The swinging head of a robot's broom is held at its angle by a locking pin in a removable steel plate. That plate must be fixed firmly to the broom's upright steel neck. The neck is 56 mm across for a height of 10 mm, and above that 62 mm. The plate lies against the underside of this zone and has four M8 threads, 10 mm deep, at ±36 mm lengthwise and ±46 mm across from the neck's axis. A snag pushes the locking pin sideways with 4.7 kN, 90 mm ahead of the axis. It is used outdoors; 30 a year.

The neck is round and the plate is bolted, so a flat flange welded to the neck joins them. It is laser-cut from 10 mm S235, as thick as the neck's 56 mm zone is high. An M8 x 20 bolt then passes the flange and fills the plate's thread.

The bore is 56.4 mm. It slips over the zone and meets the 62 mm shoulder, which sets its height before welding.

Outside it measures 96 x 116 mm with 8 mm corners, so each 9 mm bolt hole has its middle 12 mm from two edges. About 20 mm remains between shoulder and bolt heads for the weld and a socket.

The snag gives 4.7 kN of side force and 420 N m of twist. The worst bolt, 58 mm out, takes 1.2 kN of the one and 1.8 kN from the other. These lie 52° apart and so make 2.7 kN, or some 80 MPa in shear.

CAD program (CadQuery, mm):

```python
"""Neck flange. The origin is on the neck's axis, 41 mm below the flange's underside; x runs lengthwise and z up."""

import cadquery as cq

BOTH = (1, -1)
CLEAR = {3: 3.4, 4: 4.5, 5: 5.5, 6: 6.6, 8: 9, 10: 11}  # clearance holes
CIRCLIPS = {20: (19, 1.2, 2.6, (3.5, 4), 3, 2), 40: (37.5, 1.75, 4.4, (5, 6), 5, 2.5)}  # DIN 471 by shaft: groove, thickness, band, lugs, gap, pliers' holes
CASE_Z = (78, 146)
CASE_BORE = 48
HOOD_Z, THRUST_T, PIVOT_PLATE_T = 25, 6, 10
PLATE_Z = HOOD_Z + THRUST_T
FLANGE_Z = PLATE_Z + PIVOT_PLATE_T
FLANGE_SIZE = (96, 116)
FLANGE_BOLTS = [(a * 36, b * 46, FLANGE_Z + PIVOT_PLATE_T) for a in BOTH for b in BOTH]
BRUSH_Z = -223
WORM_FACE = BRUSH_Z + 80
KING_PIN_D = 40
PIVOT_BUSH = (44, 53, 24, 2)
COLUMN_LOW = WORM_FACE + 28
CIRCLIP_Z = COLUMN_LOW - PIVOT_BUSH[3] - 1
NECK = [(KING_PIN_D - 0.05, CIRCLIP_Z - 6, CIRCLIP_Z - 1.85), (CIRCLIPS[KING_PIN_D][0], CIRCLIP_Z - 1.85, CIRCLIP_Z), (KING_PIN_D - 0.05, CIRCLIP_Z, FLANGE_Z), (56, FLANGE_Z, FLANGE_Z + PIVOT_PLATE_T),
        (62, FLANGE_Z + PIVOT_PLATE_T, CASE_Z[0]), (CASE_BORE - 0.04, CASE_Z[0], CASE_Z[0] + 4)]


def drill(body, places, d, depth):
    """Holes that go down from each place; one at a screw's own diameter is tapped."""
    return body.cut(cq.Workplane("XY").pushPoints(places).circle(d / 2).extrude(-depth))


plate = (
    cq.Workplane("XY", origin=(0, 0, FLANGE_Z))
    .rect(*FLANGE_SIZE)
    .extrude(PIVOT_PLATE_T)
    .edges("|Z")
    .fillet(8)
    .faces(">Z")
    .workplane()
    .hole(NECK[3][0] + 2 * 0.2)
)
plate = drill(plate, FLANGE_BOLTS, CLEAR[8], PIVOT_PLATE_T)

result = plate
```
